This shell closes the X-shaped hull of a toy quadcopter from above; we need 100,000 a year. Measured from the craft's centre and its flat seam, the lower half is 70 mm across the waists, and its arms are 16.6 mm wide at 95 mm out and end in 26 mm pods at 131.7 mm. On each arm, 1.4 mm screws come up 4 mm past the seam at 63 mm (9 mm to each side) and 97.5 mm (5.4 mm). A 12.5 mm motor cap stands at 104.5 mm, a 6.4 mm bearing tower at 116.5 mm and a 1.3 mm web between them; their carrier must be held down at 2.65 mm height. A guard's root sits 3.6 mm up, outward from 116 mm, with a 12.4 mm wide mouth centred at 120 mm, two toes 8 mm off centre and a screw at 129.9 mm. It brings 11 N in a bump. Plugs and leads inside rise 12 mm, and the motors shed about 9 W. A slide switch lies at the rear waist, centred on the seam: its body, 8.6 mm wide and 4.4 mm high, begins 33 mm behind the centre and must be held down, and its lever, 2 mm wide and 1.5 mm high, travels 2 mm sideways in a window that both halves share.

The shell has to be light, stiff and vented, so it is injection moulded in ABS with a 0.9 mm wall. The crown stands 18 mm above the seam, which clears the leads, and falls to 8 mm at the pods. The flanks lean inward, so vents cut straight down the pull open through them without slides: five slots about 1.8 mm wide and three shorter ones on each flank.

Screw bosses are 3.1 mm with 1.1 mm pilots and run out into the wall, which stiffens both. Each pod ends in a ledge at 3.6 mm with an 11.4 mm boss standing on it. The guard's mouth goes round that boss with 0.5 mm to spare on each side. The screw has only 0.15 mm of play and the toes about 0.3 mm sideways, so these take a bump first, and the boss only catches a guard that has shifted by 0.5 mm. The toes' windows open downward through the ledge's edge, so the core can form them. The ledge's underside lies at 2.7 mm, 0.05 mm over the carrier, and keeps it down. A keyhole opening passes cap, web and tower.

CAD program (CadQuery, mm):

```python
"""Upper shell."""

import math
import cadquery as cq

WALL = 0.9
DRAFT, LEAST_DRAFT = 1, 0.6
ARMS = {"front right": 45, "front left": 135, "rear left": 225, "rear right": 315}
ROTOR_AT = 116.5
OUTLINE = [(24.7, 24.7, 13, 7, 7), (28, 21.7, 13, 7.2, 6.8), (32, 19.1, 12.5, 7.8, 6.3), (37, 17.2, 11, 8.5, 5.7), (44, 15.7, 9, 8.7, 5),
           (50, 14.6, 8, 8, 4.6), (56, 13.6, 7.2, 7.2, 4.3), (63, 12.5, 6.5, 6.5, 4), (72, 11.1, 5.6, 5.6, 3.6), (82, 9.8, 4.7, 4.7, 3.1),
           (90, 8.7, 4, 4, 2.7), (95, 8.3, 3.7, 3.7, 2.5), (100, 9, 3.2, 3.2, 2.3), (105, 10.7, 3, 3, 2), (110, 12.3, 3, 3, 1.6),
           (115, 13.2, 3, 3, 1.3), (120, 12.9, 3, 3, 1.3), (124, 11.4, 3, 3, 1.3), (127.5, 8.6, 3, 3, 1.3), (130.5, 4.6, 3, 3, 1.3), (131.7, 0, 3, 3, 1.3)]
WAIST = OUTLINE[0][0] * math.sqrt(2)
POD_TOP = 8
CROWN_CURVE = [(0, 18, 0), (30, 15.8, -0.11), (60, 12, -0.125), (96, POD_TOP, 0)]  # radius, height, slope
VENTS = [(40.8, 12.2, 6.2), (44.8, 11.7, 5.8), (48.8, 11.3, 5.4), (52.8, 10.8, 4.9), (56.8, 10.3, 4.4)]  # along, across, length
VENT_WIDTH, VENT_SLANT = 1.8, 27
VENT_PANEL, VENT_PANEL_DEPTH = [(40.2, 8.7), (60.6, 7.5), (58, 12.7), (36.6, 15.8)], 0.3  # the sunk field round the vents
NECK_VENTS = [(84.1, 6.9, 2.7), (87.7, 6.5, 2.6), (91.3, 6.1, 2.5)]
NECK_VENT_WIDTH, NECK_VENT_SLANT = 1.6, 12
LEDGE_FROM, POD_BOSS_AT, POD_BOSS_D = 115.5, 120, 11.4  # the ledge that takes the guard, and the boss that it surrounds
LEDGE = 3.6
PILOT_D = 1.1
CLEAR_D = 1.7
BOSS_D = 3.1
PILOT_DEPTH = 4.6
SHELL_SCREWS = [(63, 9), (97.5, 5.4)]  # along, across to both sides
GUARD_SCREW_AT = 129.9
MODULE = 0.4
PINION_TEETH = 9
GEAR_TEETH = 51
CENTRES = MODULE * (PINION_TEETH + GEAR_TEETH) / 2
MOTOR_AT = ROTOR_AT - CENTRES
SHAFT_TOWER_D = 6.4
CAP_D = 12.5
TOE_ACROSS = 8
TOE_WIDTH = 2.2
SWITCH_BODY, SWITCH_LEVER, SWITCH_TRAVEL, SWITCH_FACE = (8.6, 4.5, 4.4), (2, 4, 1.5), 2, -33


def above(z):
    """A workplane at height z for features that narrow upward."""
    return cq.Workplane("XY", origin=(0, 0, z))


def below(z):
    """A workplane at height z for features that narrow downward. Its y is the piece's -y."""
    return cq.Workplane(cq.Plane((0, 0, z), (1, 0, 0), (0, 0, -1)))


def both_sides(points):
    return [(x, side * y) for x, y in points for side in (1, -1)]


def round_the_arms(piece):
    pieces = cq.Workplane()
    for angle in ARMS.values():
        pieces = pieces.union(piece.rotate((0, 0, 0), (0, 0, 1), angle))
    return pieces


def slanted_slots(plane, rows, width, slant=VENT_SLANT):
    """Vents on both flanks of an arm, their inner ends swept outward."""
    for along, across, length in rows:
        for side in (1, -1):
            plane = plane.moveTo(along, side * across).slot2D(length, width, side * (90 + slant))
    return plane


def curve_height(r):
    """Height of the crown at radius r."""
    for (r0, z0, slope0), (r1, z1, slope1) in zip(CROWN_CURVE, CROWN_CURVE[1:]):
        if r <= r1:
            t, run = max(r - r0, 0) / (r1 - r0), r1 - r0
            return (1 + 2 * t) * (1 - t) ** 2 * z0 + t * (1 - t) ** 2 * run * slope0 + t * t * (3 - 2 * t) * z1 + t * t * (t - 1) * run * slope1
    return CROWN_CURVE[-1][1]


def seam_stations():
    """Each row's distance along the seam, its point, and the direction into the body there."""
    points = [cq.Vector(row[0], row[1], 0) for row in OUTLINE]
    runs = [0]
    for a, b in zip(points, points[1:]):
        runs.append(runs[-1] + (b - a).Length)
    ways = [cq.Vector(1, -1, 0), *((b - p).normalized() + (p - a).normalized() for a, p, b in zip(points, points[1:], points[2:])), cq.Vector(0, -1, 0)]
    return runs, points, [cq.Vector(way.y, -way.x, 0).normalized() for way in ways]


def flank_line(column, wall, share):
    """Points along half an arm, a share of the way from the seam to the shoulder, and wall under the surface."""
    line = []
    for row, point, inward in zip(OUTLINE, *seam_stations()[1:]):
        inset = row[column]
        high = curve_height((point + inward * inset).Length)
        knee, shoulder = cq.Vector(high * math.tan(math.radians(2 * DRAFT)), high * 0.78, 0), cq.Vector(inset, high, 0)
        spot = knee * (2 * share * (1 - share)) + shoulder * share ** 2
        way = (knee * (1 - 2 * share) + shoulder * share).normalized()
        z = spot.y - wall * way.x if share else -wall / 2
        line.append(point + inward * (spot.x + wall * way.y) + cq.Vector(0, 0, z))
    return line


def ring(side_line, rear_line):
    """One closed line round all four arms."""
    runs, edges = seam_stations()[0], []
    halves = []
    for line in (side_line, rear_line):
        pace = [(line[1] - line[0]).Length / runs[1], (line[-1] - line[-2]).Length / (runs[-1] - runs[-2])]
        tangents = [cq.Vector(1, -1, 0).normalized() * pace[0], cq.Vector(0, -pace[1], 0)]
        halves.append(cq.Edge.makeSpline(line, tangents, parameters=runs, scale=False))
    for angle in ARMS.values():
        for hand in (-1, 1):
            half = halves[(angle + 45 * hand) % 360 == 270]
            edges.append((half if hand > 0 else half.mirror("XZ")).rotate(cq.Vector(0, 0, 0), cq.Vector(0, 0, 1), angle))
    return cq.Wire.assembleEdges(edges)


def dome(wall):
    rows = [(r, z - wall * math.hypot(1, slope), slope) for r, z, slope in CROWN_CURVE]
    return (
        cq.Workplane("XZ")
        .spline(
            [(r, z) for r, z, slope in rows],
            tangents=[(1, slope) for r, z, slope in rows],
            parameters=[r for r, z, slope in rows],
            scale=False,
        )
        .lineTo(140, rows[-1][1])
        .lineTo(140, -2)
        .lineTo(0, -2)
        .close()
        .revolve(360, (0, 0, 0), (0, 1, 0))
    )


def skin(wall=0):
    """The body above the seam: flanks lofted round the X and topped by the crown. With wall, the room inside it."""
    lines = [[flank_line(column, wall, share) for column in (2, 3)] for share in (0, 0.28, 0.56, 0.84, 1.12)]
    rings = [ring(*pair) for pair in lines]
    lid = ring(*[[cq.Vector(p.x, p.y, 25) for p in line] for line in lines[-1]])
    lofts = [cq.Solid.makeLoft(rings), cq.Solid.makeLoft([rings[-1], lid], True)]
    sides = [face for loft in lofts for face in loft.Faces() if face.geomType() != "PLANE"]
    ends = [cq.Face.makeFromWires(rings[0]), cq.Face.makeFromWires(lid)]
    flanks = cq.Solid.makeSolid(cq.Shell.makeShell(sides + ends)).fix()
    return cq.Workplane(obj=flanks).intersect(dome(wall))


def ledge_cut(wall):
    """What is taken off the pod's end for the guard's root; with wall, the same from the room inside."""
    boss_d = POD_BOSS_D - 2 * wall
    boss = above(LEDGE - wall).moveTo(POD_BOSS_AT - 5, 0).slot2D(10 + boss_d, boss_d).extrude(8, taper=2 * DRAFT)
    return (
        below(POD_TOP + 1)
        .moveTo(LEDGE_FROM - wall + 10, 0)
        .rect(20, 32)
        .extrude(POD_TOP + 1 - LEDGE + wall, taper=2 * DRAFT)
        .cut(boss)
    )


def upper_arm_openings():
    vents = slanted_slots(below(16), VENTS, VENT_WIDTH + 0.2).extrude(13.5, taper=DRAFT)
    neck_vents = slanted_slots(below(10), NECK_VENTS, NECK_VENT_WIDTH, NECK_VENT_SLANT).extrude(8, taper=DRAFT)
    keyhole = (  # for the cap, the carrier's web and its shaft tower
        below(POD_TOP + 1)
        .moveTo(MOTOR_AT, 0)
        .circle(CAP_D / 2 + 0.1)
        .extrude(1.2 + WALL)
        .moveTo(MOTOR_AT + CENTRES / 2, 0)
        .rect(CENTRES, 1.6)
        .extrude(1.2 + WALL)
        .moveTo(ROTOR_AT, 0)
        .circle(SHAFT_TOWER_D / 2)
        .extrude(1.2 + WALL)
    )
    guard_screw = below(LEDGE + 1).moveTo(GUARD_SCREW_AT, 0).circle(CLEAR_D / 2).extrude(LEDGE + 2, taper=LEAST_DRAFT)
    return ledge_cut(0).union(vents).union(neck_vents).union(keyhole).union(guard_screw)


def lever_slot():
    """The window for the switch's lever, half in each shell."""
    return cq.Workplane(origin=(0, -WAIST, 0)).box(SWITCH_LEVER[0] + SWITCH_TRAVEL + 1, 3.6, SWITCH_LEVER[2] + 1)


def vent_panels(wall):
    """What is taken off the flanks round the vents; with wall, the same from the room inside."""
    panels = (
        below(17)
        .polyline(VENT_PANEL)
        .close()
        .offset2D(-0.8)
        .offset2D(0.8 + wall)  # rounds the corners
        .extrude(15 + wall, taper=DRAFT)
        .mirror("XZ", union=True)
    )
    return round_the_arms(panels).cut(skin(wall + VENT_PANEL_DEPTH))


def upper_outside():
    return skin().cut(vent_panels(0)).cut(round_the_arms(upper_arm_openings()))


def upper_arm_bosses():
    """The bosses of the screws on one arm, run out into the wall."""
    d = BOSS_D + 0.25
    pilots = cq.Workplane().pushPoints(both_sides(SHELL_SCREWS)).circle(PILOT_D / 2).extrude(PILOT_DEPTH + 0.8)
    return (
        below(14)
        .pushPoints(both_sides([(along, across + 2) for along, across in SHELL_SCREWS]))
        .slot2D(4 + d, d, 90)
        .moveTo(GUARD_SCREW_AT + 2, 0)
        .slot2D(4 + d, d)
        .extrude(14, taper=LEAST_DRAFT)
        .cut(pilots)
        .union(ledge_cut(WALL))
    )


def toe_windows():
    """The windows in the ledge's back wall that take the guard's toes."""
    sides = above(LEDGE - 1.3).moveTo(LEDGE_FROM, TOE_ACROSS).rect(6, TOE_WIDTH + 0.6).extrude(POD_TOP, taper=DRAFT)
    return (
        cq.Workplane("XZ", origin=(LEDGE_FROM, TOE_ACROSS, 0))
        .polyline([(-2, LEDGE - 1.2), (0.5, LEDGE - 1.2), (0.1, POD_TOP - WALL), (-2, POD_TOP - WALL)])
        .close()
        .extrude(TOE_WIDTH, both=True)
        .intersect(sides)
        .mirror("XZ", union=True)
    )


def upper_room():
    """The hollow of the upper shell, with its bosses and ribs left standing."""
    ribs = (  # hold the switch down
        below(18)
        .pushPoints([(x, -SWITCH_FACE) for x in (-3.4, 3.4)])
        .rect(0.95, 6.5)
        .extrude(18 - SWITCH_BODY[2] / 2 - 0.15, taper=LEAST_DRAFT)
    )
    return (
        skin(WALL)
        .cut(vent_panels(WALL))
        .cut(ribs.union(round_the_arms(upper_arm_bosses())))
        .union(lever_slot())
        .union(round_the_arms(toe_windows()))
    )


result = upper_outside().cut(upper_room())
```
